Each side of a powered arm splint has a hinge at the elbow, and this is the moving half. It ends a steel tube of 14 mm outside and 8.4 mm inside diameter, whose mouth lies 23 mm from the hinge axis. It works in a fork made from 14 mm round bar, with a slot 5.6 mm wide whose root is 18 mm from the axis. A 5 mm m6 pin is held fast in the moving half and turns in the fork. The joint must open straight and close by 135 degrees. It carries about 420 N across the pin, reversing slowly for hours a day. With a hinge on each side, 600 are needed a year.

The part has to turn a round tube into a flat blade with an accurate hole. It is turned from S355 bar, which welds well to the tube, then flatted on the mill.

An 8.2 mm spigot, 10 mm long, enters the tube and lines it up for welding. The body is 14 mm in diameter, flush with the tube, and meets it 23 mm from the axis. Two flats leave a blade 5 mm thick, with 0.3 mm on each side in the slot.

The flats end 17 mm from the axis. With the joint closed by 135 degrees the round body then clears the fork's prongs by about 1 mm. The tongue's side meets the root of the slot only at 137.5 degrees. The tip reaches 7 mm past the axis and has a 6 mm corner radius.

The hole is reamed to 4.97 mm, so the pin presses in. Its bearing pressure is 420 / (5 x 5) = 17 MPa. Reaming follows the welding, to bring both hinges into line.

CAD program (build123d, mm):

```python
"""Hinge tongue."""

from build123d import *

EDGE = 0.5  # lead-in chamfer
DOWEL_PRESS = -0.03
TUBE_D = 14
TUBE_WALL = 2.8
TUBE_BORE = TUBE_D - 2 * TUBE_WALL
TONGUE_L = 23
TONGUE_FLAT = 17
TONGUE_T = 5
PLUG_L = 10
PIN_D = 5
X = Vector(1, 0, 0)
Y = Vector(0, 1, 0)
UP = (Align.CENTER, Align.CENTER, Align.MIN)
DOWN = (Align.CENTER, Align.CENTER, Align.MAX)
CUT = Mode.SUBTRACT


def facing(at, way, x=None):
    """A place whose z points along way."""
    way = Vector(way)
    return Plane(at, x_dir=x or (Y if abs(way.normalized().X) > 0.9 else X - way.normalized() * way.normalized().X), z_dir=way).location


def lathed(points):
    """The half section (radius, z) of a round piece; a third number chamfers that corner, or rounds it if negative."""
    with BuildSketch(Plane.XZ) as sketch:
        with BuildLine():
            Polyline([p[:2] for p in points], close=True)
        make_face()
        for p in points:
            if len(p) > 2:
                (chamfer if p[2] > 0 else fillet)(sketch.vertices().sort_by_distance((p[0], p[1], 0))[0], abs(p[2]))
    return sketch.sketch


def hole(at, way, d, depth, point=False):
    """Drills the piece that is being built, from at along way."""
    with Locations(facing(at, way)):
        Cylinder(d / 2, depth, align=UP, mode=CUT)
        if point:
            with Locations((0, 0, depth)):
                Cone(d / 2, 0, 0.3 * d, align=UP, mode=CUT)


def knuckle(length):
    """The half section of a ball-ended plug for a side tube; the elbow axis is y."""
    spigot = TUBE_BORE / 2 - 0.1
    return lathed([(0, -TUBE_D / 2), (TUBE_D / 2, -TUBE_D / 2, -6), (TUBE_D / 2, length), (spigot, length), (spigot, length + PLUG_L, EDGE), (0, length + PLUG_L)])


with BuildPart() as part:
    revolve(knuckle(TONGUE_L), Axis.Z)
    with Locations((0, (TONGUE_T + TUBE_D) / 2, TONGUE_FLAT), (0, -(TONGUE_T + TUBE_D) / 2, TONGUE_FLAT)):
        Box(2 * TUBE_D, TUBE_D, 2 * TONGUE_FLAT, align=DOWN, mode=CUT)
    hole((0, -TUBE_D, 0), Y, PIN_D + DOWEL_PRESS, 2 * TUBE_D)

result = part.part
```
